The front end of a robot's forearm: it closes the gear room and carries the wrist's roll reducer. Distances count forward from the forearm's end face.

- Forearm: face 150 mm across, bore 122, with an O-ring in the bore's chamfered mouth. Six M5 threads on a 135 mm circle, the first at 30 degrees. Two 5 mm pins stand out by 6 mm, 69 mm to each side of the axis. Their distance scatters a little.
- On the pins' line, 41 mm to each side, two pinion shafts end in ball bearings, 16 mm outside, that lie from -5 to 0. The gears behind them reach forward to -6.
- Reducer: output 75 mm across, its face at 14, eight M4 threads on a 66 mm circle, the first at 22.5 degrees. A 28 mm shaft turns in the middle, and a 90 mm flange turns from 36 onward.
- The turning wrist body, 106 mm across, starts at 41. A pin gauge sets the roll axis's zero: it enters a 4 mm hole in the wrist, at 48, and one in this part, 13.5 mm behind it, both at 0 degrees.
- Load: 55 N·m peak in roll, about 20 N·m bending.
- Grease inside, paint mist outside. 300 a year.

Reducer, pinion bearings and forearm must line up closely, and nearly every face is round. I turn the piece from 6061 billet and mill the rest, so the seats need no casting allowance.

A spigot of 121.92 mm, 5 mm long, centres it in the forearm. One pin enters a reamed hole and the other a slot of 5 × 6 mm pointing at the first, which takes up the scatter of their distance. The bearing seats are bored into the spigot's rear face.

The wall behind the reducer is 19 mm thick. Its eight M4 screws come from the rear with sunk heads, so they stay clear of the gears. Peak torque puts 55 / (8 × 0.033) = 208 N on each. An O-ring groove round the 75 mm seat keeps the grease in there, and the forearm's O-ring seals round the spigot.

Outside, the cone narrows from 149 to 116 mm and ends at 40, 1 mm before the wrist. Its 94 mm bore clears the turning flange by 2 mm. Six milled pockets give access to the M5 screws. A reamed 4 mm hole at 34.5 takes the zero gauge. The outside is painted.

The model, in CadQuery:

```python
"""Nose cone."""

from math import radians, tan
import cadquery as cq

LEAD_IN = 0.5
NOSE_X = 495
NOSE_R = 75
CONE_X = 535
CONE_R = 58
ZERO_HOLE = (4, 3.5)  # diameter and depth
CENTRES = {"R": 41, "B": 41}
NOSE_BORE = 122
NOSE_SPIGOT = 5
WAVE_SHOULDER_D = 28
R_OUTPUT_X = 509
SMALL_BEARING = (8, 16, 5, 10.6)
WIDE_PLAY = 0.08
BEARING_FIT = 0.01
WAVE_OUTPUT = 75
DOWEL_D = 5
DOWEL_DEPTH = 6.2
NOSE_DOWELS = ((69, 0), (-69, 0))
DOWEL_SLOT = 6  # the dowel that only clocks a piece stands in a slot, which points at the other dowel or the pilot
NOSE_SCREW_GRIP = 6
R_OUTPUT_SCREW_GRIP = 9
RING_GROOVE = (2, 1.2)  # width and depth


def turned(*corners):
    """A solid of revolution about z from corners (r, z)."""
    return cq.Workplane("XZ").polyline(corners).close().revolve(360, (0, 0, 0), (0, 1, 0))


def reamed(d, depth, point=140):
    """A blind reamed hole, drilled a little deeper."""
    r, drilled = d / 2, depth + 0.6
    return turned((0, 0.01), (r, 0.01), (r, -drilled), (0, -drilled - r / tan(radians(point / 2))))


def underside(z):
    """A plane that looks down from the piece's lower side."""
    return cq.Workplane(cq.Plane((0, 0, z), (1, 0, 0), (0, 0, -1)))


def nose_cone_section():
    wall, length = R_OUTPUT_X - NOSE_X, CONE_X - NOSE_X
    spigot, hole = (NOSE_BORE - WIDE_PLAY) / 2, WAVE_SHOULDER_D / 2 + 2
    output, groove_z = WAVE_OUTPUT / 2, wall + 2.3
    width, depth = RING_GROOVE
    return ((hole, -NOSE_SPIGOT), (spigot - LEAD_IN, -NOSE_SPIGOT), (spigot, LEAD_IN - NOSE_SPIGOT), (spigot, 0),
            (NOSE_R - 0.5, 0), (NOSE_R - 0.5, 7), (CONE_R, length - 1), (CONE_R - 1, length),
            (47, length), (47, wall + 5), (output + LEAD_IN, wall + 5), (output, wall + 5 - LEAD_IN),
            (output, groove_z + width / 2), (output + depth, groove_z + width / 2),
            (output + depth, groove_z - width / 2), (output, groove_z - width / 2),
            (output, wall), (hole, wall))


body = turned(*nose_cone_section())

# pockets for the heads of the nose screws
pockets = (
    cq.Workplane("XY", origin=(0, 0, NOSE_SCREW_GRIP))
    .polarArray(76, 30, 360, 6)
    .rect(30, 24)
    .extrude(40)
    .edges("|Z")
    .fillet(6)
)
body = body.cut(pockets)

# seats of the front bearings
bearing_r, bearing_h = (SMALL_BEARING[1] - BEARING_FIT) / 2, SMALL_BEARING[2]
bearing_bore = turned(
    (0, -0.01), (bearing_r + LEAD_IN, -0.01), (bearing_r + LEAD_IN, 0), (bearing_r, LEAD_IN),
    (bearing_r, bearing_h), (6.5, bearing_h), (6.5, bearing_h + 1), (0, bearing_h + 1),
)
for x in (-CENTRES["R"], CENTRES["B"]):
    body = body.cut(bearing_bore.translate((x, 0, -NOSE_SPIGOT)))

# dowel hole and slot
dowel_hole = reamed(DOWEL_D, DOWEL_DEPTH).rotate((0, 0, 0), (1, 0, 0), 180).translate((*NOSE_DOWELS[0], 0))
dowel_slot = cq.Workplane("XY").center(*NOSE_DOWELS[1]).slot2D(DOWEL_SLOT, DOWEL_D).extrude(DOWEL_DEPTH)
body = body.cut(dowel_hole).cut(dowel_slot)

# zero hole
zero_hole = (
    reamed(*ZERO_HOLE, 118)
    .rotate((0, 0, 0), (0, 1, 0), 90)
    .translate((CONE_R + 3.5, 0, CONE_X - NOSE_X - 5.5))
)
body = body.cut(zero_hole)

# nose screws, M5, and output screws, M4
result = (
    body.copyWorkplane(underside(0))
    .polarArray(135 / 2, 30, 360, 6)
    .hole(5.5)
    .copyWorkplane(underside(-NOSE_SPIGOT))
    .polarArray(66 / 2, 22.5, 360, 8)
    .cboreHole(4.5, 8, R_OUTPUT_X - NOSE_X - R_OUTPUT_SCREW_GRIP + NOSE_SPIGOT)
)
```
